- Job: the floor of a small quadcopter's body. It locates the two side plates, holds the landing gear below and a camera bracket in the nose.
- Datum: body centreline, y aft from the rotor centre.
- Side plates: 1.5 mm thick, inner faces 42 mm apart, clamped by screws into 42.00 mm cross posts. They have slots of 8.05 x 1.6 mm centred at y = -62, -16, 20 and 45.5.
- Two of the posts, 4 mm thick, lie against the underside at y = -71.5 and 52.5.
- Landing gear: 2 mm thread-forming screws from above at x ±16.3, y = -29.5 and 35.5. A hard landing pushes up with 45 N at each of four feet.
- Camera bracket: pivot screw of 3 mm at y = -66.5, lock screw 9.5 mm behind it; it must pan 20° each way.
- Battery plate: 28 mm wide and 1.5 mm thick, glued on top from y = -45 to 50; it carries the power board and the flight controller, and its openings lie over the deck's.
- 3,000 a year; outdoor use in dry weather.

The deck has to lock two thin plates square with no brackets of its own. It is routed from 1.5 mm phenolic laminate, with four 8 mm tabs on each side that fill the side plates' slots and end flush with their outer faces.

Between the tabs the deck is 42.08 mm wide, 0.08 more than the posts are long. When the post screws are tightened, the side plates therefore grip the deck before they seat on the posts. A round cutter cannot leave a sharp corner at a tab's root, so a 1 mm radius relief there lets the side plate seat flat.

The nose has a 3.2 mm pivot hole and a curved 3.2 mm slot that spans 46°, which gives the camera 23° each way. Four straight slots flank it. At 3.0 mm the pivot hole and the curved slot would leave a 3 mm screw no working clearance, and the pan could bind; 3.2 mm is the usual close clearance size and leaves 0.2 mm. Three large openings in the middle save mass, and the landing gear's 2.2 mm holes lie outside them in solid plate.

The part in build123d (millimetres):

```python
"""Bottom deck."""

from build123d import *

SIDES = (1, -1)
PLATE = 1.5
SCREW_HOLE = 2.2
CORNER = 1  # radius of the deck's four outer corners and of the reliefs at the tabs
BAY = 21  # half the width between the side plates
SIDE_X = BAY + PLATE
LOW_DECK = (-73.5, 54)
TAB = 8
DECK_NIP = 0.04  # a deck is wider than the posts are long, so that their screws clamp it
LOW_TABS = (-62, -16, 20, 45.5)
CAMERA_Y, CAMERA_ARC, CAMERA_SLOT_X, CAMERA_SLOT_ROWS = -66.5, 9.5, 11, (-66.5, -52)
CAMERA_HOLE = 3.2  # pivot hole and curved slot, which clear 3 mm screws
TRAY_PORT_Y, TRAY_OVAL_Y, TRAY_WINDOW_Y = -38, -13, 22
ARCH_ROWS = (-29.5, 35.5)
ARCH_SCREW_X = 16.3


def rounded(corners, radius=0):
    """A polygon whose corners (x, y) or (x, y, radius) are rounded."""
    with BuildSketch() as shape:
        points = [tuple(c)[:2] for c in corners]
        turns = sum(a[0] * b[1] - b[0] * a[1] for a, b in zip(points, points[1:] + points[:1]))
        Polygon(*(points if turns > 0 else points[::-1]), align=None)
        for c in corners:
            if r := (c[2] if len(c) > 2 else radius):
                fillet(shape.vertices().sort_by_distance((c[0], c[1], 0))[0], r)
    return shape.sketch


def deck_outline(span, tabs, scoop):
    """A deck with a scooped front edge and a tab for each slot of the side plates; a relief at each tab's root clears the cutter's radius."""
    (front, rear), half = span, BAY + DECK_NIP
    with BuildSketch() as deck:
        add(rounded([(-half, front, CORNER), (-12, front, 8), (-7, front + scoop, 12), (7, front + scoop, 12), (12, front, 8),
                     (half, front, CORNER), (half, rear, CORNER), (-half, rear, CORNER)]))
        with Locations(*[(0, y) for y in tabs]):
            Rectangle(2 * SIDE_X, TAB)
            with GridLocations(2 * half, TAB + 2 * CORNER, 2, 2):
                Circle(CORNER, mode=Mode.SUBTRACT)
    return deck.sketch


with BuildPart() as deck:
    with BuildSketch():
        add(deck_outline(LOW_DECK, LOW_TABS, 1.5))
        with Locations(*[(s * CAMERA_SLOT_X, y) for s in SIDES for y in CAMERA_SLOT_ROWS]):
            SlotOverall(11, 3, mode=Mode.SUBTRACT)
        with BuildLine(mode=Mode.PRIVATE) as pan:
            CenterArc((0, CAMERA_Y), CAMERA_ARC, 67, 46)
        SlotArc(pan.edge(), CAMERA_HOLE, mode=Mode.SUBTRACT)
        with Locations((0, TRAY_PORT_Y)):
            RectangleRounded(22, 10.5, 2, mode=Mode.SUBTRACT)
        with Locations((0, TRAY_OVAL_Y)):
            SlotOverall(26, 20, rotation=90, mode=Mode.SUBTRACT)
        with Locations((0, TRAY_WINDOW_Y)):
            RectangleRounded(18, 20, 2, mode=Mode.SUBTRACT)
    extrude(amount=PLATE)
    with Locations((0, CAMERA_Y)):
        Hole(CAMERA_HOLE / 2)
    with Locations(*[(s * ARCH_SCREW_X, y) for s in SIDES for y in ARCH_ROWS]):
        Hole(SCREW_HOLE / 2)

result = deck.part
```
